- Job: clamp a ball bearing's inner ring onto a fixed hub, and carry a servo's round horn exactly on the hub's axis.
- Heights are from the bearing's top face.
- Bearing 6805: inner ring from 25 to 28.8 mm across. The hub's end lies 0.2 mm below the ring's face.
- Hub: centre pilot 4.95 mm across, and a 3 mm dowel at (6, 6); both stand 2.8 mm high.
- Horn: aluminium disc, 21 mm across, 3 mm thick, its lower face at 6.2 mm. The servo centres itself on it, so any offset loads the spline.
- Four M3 screws at 7 mm radius rise through the hub and pull the horn down.
- A turning ring with a 34 mm hole surrounds the part up to 3 mm high.
- Torque 0.92 N m from the servo, and about 3 when the arm is knocked. Quantity: 500 a year.

Two things must share one axis here, the hub's pilot and the horn. I therefore rout the cap from 8 mm PVC sheet and cut the 5 mm pilot hole and the horn's recess in one clamping.

The recess is 21.05 mm across, 0.05 mm over the horn. It is 1.8 mm deep, which puts its floor at the required 6.2 mm and leaves a rim 3.5 mm wide round the horn.

At 28 mm across, the cap bears on 1.5 mm of the inner ring all round, stays off the outer ring, and clears the turning ring by 3 mm. Since the hub ends 0.2 mm low, the screws press the cap on the bearing and not on the hub.

The screws pass through 3.2 mm holes. A 3.1 mm hole for the dowel keeps the torque from shifting the cap on them.

The part in OpenSCAD (millimetres):

```openscad
// Hub cap.

$fn = 96;

M3_CLEAR = 3.2;
M3_CLOSE = 3.1;
PILOT_PLAY = 0.05;  // round what centres a horn
HORN_D = 21;
HORN_PITCH_R = 7;
BASE_FLOAT = 0.8;
HORN_HOLES = [[HORN_PITCH_R, 0], [0, HORN_PITCH_R], [-HORN_PITCH_R, 0], [0, -HORN_PITCH_R]];
HUB_NECK_D = 28;
PILOT_HOLE = 5;
DOWEL_AT = [6, 6];
CAP_T = 8;
CAP_RECESS = 1 + BASE_FLOAT;
CAP_RECESS_D = HORN_D + PILOT_PLAY;
eps = 0.01;

module hole(d) {
    translate([0, 0, -eps])
        cylinder(d = d, h = CAP_T + 2 * eps);
}

module cap() {
    difference() {
        cylinder(d = HUB_NECK_D, h = CAP_T);

        // centres the horn on the hub's pilot
        hole(PILOT_HOLE);
        translate([0, 0, CAP_T - CAP_RECESS])
            cylinder(d = CAP_RECESS_D, h = CAP_RECESS + eps);

        for (p = HORN_HOLES)
            translate(p) hole(M3_CLEAR);

        translate(DOWEL_AT) hole(M3_CLOSE);
    }
}

cap();
```
